The gripper needs a plate that closes its tube and carries the two finger slides. Datum: the motor's axis, with the fingers moving lengthwise.

Below, in one plane, are the tube's end (56 mm across, M4 threads 24 mm either way lengthwise) and the motor's face (M3 threads at 14 mm, centring boss 11.9 mm across and 3 high, with the shaft through it).

Above are two rails, 9 mm wide and 72 long, 22.4 mm to each side. The first takes M3 screws at −15, 5, 25 and 45 mm lengthwise; the second is the same, turned half round. Each runner is 20 mm wide, with its underside 2 mm above the rail's seat. When open, its end must stop 52 mm from the axis, against up to 300 N. On it lies the finger's aluminium jaw, from 10 mm above the seat; the jaw's outer end is then 53 mm from the axis.

Each finger grips with 130 N, 52 mm above the seat. Room: 75 by 125 mm. 200 a year.

Closing the tube, holding the motor and seating both rails can be one flat piece: 66 by 116 mm and 6 mm thick. The fingers bend it with 130 N × 52 mm = 6.8 N m. Beside the central bore 54 mm of width remain (324 mm³), so the stress is 21 MPa. Six millimetres also give the rails' M3 screws enough thread.

The end stops are solid with the plate, which is why it is milled from a block of 6061 and not cut from sheet. Each is 14 mm wide, 5 thick and 13 high, with its inner face 53 mm from the axis, and meets the lowest 3 mm of the jaw's end. If one finger arrives first, 300 N at 11.5 mm height give 59 MPa at its root, spread over the whole width; the alloy bears 276.

Stops 5 mm high at the runners' ends would do with a plate 110 mm long. But those ends are plastic caps that turn the balls round, and aren't meant to take 300 N. With the jaws on the stops, the runners' ends stay 1 mm clear.

A reamed 12 mm bore centres the motor's boss, and so sets the shaft midway between the rails. The screws to tube and motor are countersunk. Rail seats, underside, bore and threads are masked for the paint: the boss has only 0.05 mm of play a side, which a coat would fill.

The model, in OpenSCAD:

```openscad
// Gripper plate. The motor's axis is z and the fingers move along y; the plate's underside is at z = 56.

$fn = 96;
eps = 0.01;

CLEAR = [[2, 2.4], [2.5, 2.9], [3, 3.4], [4, 4.5], [5, 5.5], [6, 6.6], [8, 9]];
SUNK_HEAD = 2.24;  // ISO 10642, in diameters
GRIP_PLATE = 56;
GRIP_DECK = 62;
GRIP_HALF_X = 33;
GRIP_HALF_Y = 58;
GRIP_MODULE = 0.8;
GRIP_TEETH = 18;
GRIP_RACK_W = 6;
SLIDE_W = 20;
JAW_END = 53;  // the jaw's outer end when its finger is open; the runner's is at 52
SLIDE_X = GRIP_MODULE * (GRIP_TEETH / 2 - 1) + GRIP_RACK_W + SLIDE_W / 2;  // a pinion on the motor's shaft drives a rack on each finger, and the runner's side backs the rack
SIDES = [1, -1];

GRIP_SCREWS = [for (s = SIDES) [0, s * 24]];
GRIP_MOTOR_SCREWS = [for (s = SIDES) [0, s * 14]];
GRIP_RAIL_YS = [-15:20:45];

// A hole down from z = 0.
module plain(d, depth) {
    translate([0, 0, -depth])
        cylinder(d = d, h = depth + eps);
}

// A clearance hole for a countersunk screw of size d, down from z = 0.
module sunk(d, depth) {
    r = lookup(d, CLEAR) / 2;
    head = SUNK_HEAD * d / 2;
    plain(2 * r, depth);
    translate([0, 0, r - head])
        cylinder(r1 = r, r2 = head + eps, h = head - r + eps);
}

module rounded_rectangle(w, h, r) {
    offset(r = r)
        square([w - 2 * r, h - 2 * r], center = true);
}

module blank() {
    translate([0, 0, GRIP_PLATE])
        linear_extrude(GRIP_DECK - GRIP_PLATE)
            rounded_rectangle(2 * GRIP_HALF_X, 2 * GRIP_HALF_Y, 2);

    // stops for the open fingers: they meet the jaws, not the runners' plastic ends
    for (a = [0, 180])
        rotate(a)
            translate([14, JAW_END, GRIP_PLATE])
                cube([28 - 14, GRIP_HALF_Y - JAW_END, GRIP_DECK + 13 - GRIP_PLATE]);
}

difference() {
    blank();

    translate([0, 0, GRIP_DECK]) {
        plain(12, 7.5);

        for (p = GRIP_SCREWS)
            translate(p) sunk(4, 7);

        for (p = GRIP_MOTOR_SCREWS)
            translate(p) sunk(3, 7);

        // M3 threads for the rails
        for (s = SIDES, y = GRIP_RAIL_YS)
            translate([s * SLIDE_X, s * y]) plain(3, 7.5);
    }
}
```
